Front hull section of a small radio-controlled amphibious boat; it carries the steering servo and a sprung ski axle. Datum: x from the centreline, y forward from the stern, z up from the ground.

- Aft joint at y 588, against a closed bulkhead: x ±122, z 20 to 76. Two 4 × 16 mm dowels at x ±118, z 42.
- Deck at z 76, level with the hull behind.
- M3 screws into the deck: (±23, 593) cover; (±21, 604) and (±21, 636) servo mount; (±22, 652) and (±12, 679) axle bracket, whose foot reaches y 697.
- Servo lead: 10 mm grommet at (−34, 606), then another through the bulkhead at x −34, z 62.
- Adhesive camera pad, 35 × 50 mm, centred at (90, 622), turned 45°.
- Ahead of y 675 the steering sweeps everything beyond x ±85.
- Worst knock: 80 N aft on one ski at ground level, or 60 N up.
- Fresh water to about z 52; leaks must drain.
- Ten a year.

The deck must take 80 N × 76 mm = 6.1 N m from a snagged ski, yet the section should weigh little and float. At ten a year I print it in PETG and seal it with epoxy paint.

- The skin is 1.2 mm. The bottom rises from z 20 to z 60 at the nose, y 700, to ride up banks.
- Two lengthwise webs, 1.6 mm thick at x ±21.5, stand under the rows of screws and lead their pull into the bottom. A beam 11 mm deep joins them at y 679 under the bracket's front screws.
- Every screw has a 9 mm boss, 11 deep, for a melted-in insert.
- The aft end is open inside a 7 mm land for the bond. The piece prints standing on that land, and the supports come out through it.
- The webs make three rooms. Holes of 6 mm join them, and an 8 mm bung hole in the nose drains them. All lie at z 67.5, above the water.

The model, in CadQuery:

```python
"""Bow. The upswept foredeck that carries the servo and the axle; a beam and two webs lead their loads into the shell."""

import cadquery as cq

SIDES = {"right": 1, "left": -1}
HANDS = tuple(SIDES.values())
INSERT_LENGTH = {3: 5, 4: 6}
DECK = 76
KEEL = 20  # the hull's bottom at the aft joint, under water
WALL, RIB = 1.2, 1.6  # the skin, and the webs that lead loads into it
HALF_BEAM = 122
BOW_Y, LENGTH = 588, 700
DECK_EDGE = 2.5
COVE = 2  # inside the rounded edges
BOW_PLAN = [(HALF_BEAM, BOW_Y), (HALF_BEAM, 612), (107, 657), (89, 664), (78, 685), (42, LENGTH)]
NOSE_Z = 60
FLANGE_WIDTH = 7  # bonded lands between the sections
DOWEL_D, DOWEL_LENGTH, DOWEL_Z, DOWEL_INSET = 4, 16, 42, 4
DOWEL_HOLE, DOWEL_DEPTH = DOWEL_D + 0.2, DOWEL_LENGTH / 2 + 0.5
BOSS_D, BOSS_DEPTH = 9, 11
BOW_WEB_X = 21.5
BUNG_D = 8
BUNG_Z = 67.5
LIMBER_D = 6
LIMBER_Y = 691
NOSE_SCREWS = [(s * 23, 593) for s in HANDS]
LEAD_GROMMET_D = 10
LEAD_X = -34
LEAD_ENTRY_Y = 606
BRACKET_SCREWS = (12, 679)
MOUNT_SCREWS = [(s * 21, y) for s in HANDS for y in (604, 636)]
CRANK_X = 22
CRANK_Y = 652
SEAM_DOWELS = [(s * (HALF_BEAM - DOWEL_INSET), BOW_Y) for s in HANDS]
BOW_INSERTS = [(s * x, y) for x, y in ((CRANK_X, CRANK_Y), BRACKET_SCREWS) for s in HANDS] + MOUNT_SCREWS + NOSE_SCREWS


def both(half):
    """A closed outline from its starboard half."""
    return [*half, *((-a, b) for a, b in reversed(half))]


def block(xs, ys, zs):
    return cq.Workplane("XY", origin=(xs[0], ys[0], zs[0])).box(
        xs[1] - xs[0], ys[1] - ys[0], zs[1] - zs[0], centered=False
    )


def span(half, middle=0):
    return middle - half, middle + half


plan, profile = both(BOW_PLAN), [(BOW_Y, KEEL), (LENGTH, NOSE_Z), (LENGTH, DECK), (BOW_Y, DECK)]

room = (
    cq.Workplane("XY", origin=(0, 0, KEEL))
    .polyline(plan).close()
    .offset2D(-WALL, "intersection")
    .extrude(DECK - WALL - KEEL)
    .faces(">Z").edges("not <Y").fillet(COVE)
    .intersect(
        cq.Workplane("YZ")
        .polyline(profile).close()
        .offset2D(-WALL, "intersection")
        .extrude(HALF_BEAM, both=True)
    )
    .union(block(span(HALF_BEAM - FLANGE_WIDTH), (BOW_Y, BOW_Y + WALL), (KEEL + FLANGE_WIDTH, DECK - FLANGE_WIDTH)))
    .cut(block(span(HALF_BEAM), (BOW_Y, LENGTH), (KEEL, KEEL + FLANGE_WIDTH)))
    .cut(block(span(BOW_WEB_X), span(BOSS_D / 2 + 0.5, BRACKET_SCREWS[1]), (DECK - BOSS_DEPTH, DECK)))
)
for s in HANDS:
    room = room.cut(block(span(RIB / 2, s * BOW_WEB_X), (BOW_Y, LENGTH), (KEEL, DECK)))

part = (
    cq.Workplane("XY", origin=(0, 0, KEEL))
    .polyline(plan).close()
    .extrude(DECK - KEEL)
    .faces(">Z").edges("not <Y").fillet(DECK_EDGE)
    .intersect(cq.Workplane("YZ").polyline(profile).close().extrude(HALF_BEAM, both=True))
    .cut(room)
)

aft = cq.Workplane("XZ", origin=(0, BOW_Y, 0)).pushPoints([(x, DOWEL_Z) for x, y in SEAM_DOWELS])
part = part.union(aft.rect(DOWEL_HOLE + 2 * WALL, DOWEL_HOLE + 2 * WALL).extrude(-(DOWEL_DEPTH + WALL)))
part = part.cut(aft.circle(DOWEL_HOLE / 2).extrude(-DOWEL_DEPTH))

deck = cq.Workplane("XY", origin=(0, 0, DECK))
part = (
    part.union(deck.pushPoints(BOW_INSERTS).circle(BOSS_D / 2).extrude(-BOSS_DEPTH))
    .cut(deck.pushPoints(BOW_INSERTS).circle((3 + 1) / 2).extrude(-(INSERT_LENGTH[3] + 3)))
    .cut(deck.pushPoints([(LEAD_X, LEAD_ENTRY_Y)]).circle(LEAD_GROMMET_D / 2).extrude(-WALL))
)
for s in HANDS:
    part = part.cut(
        cq.Workplane("YZ", origin=(s * BOW_WEB_X - RIB, LIMBER_Y, BUNG_Z)).circle(LIMBER_D / 2).extrude(2 * RIB)
    )
part = part.cut(cq.Workplane("XZ", origin=(0, LENGTH, BUNG_Z)).circle(BUNG_D / 2).extrude(WALL))

result = part
```
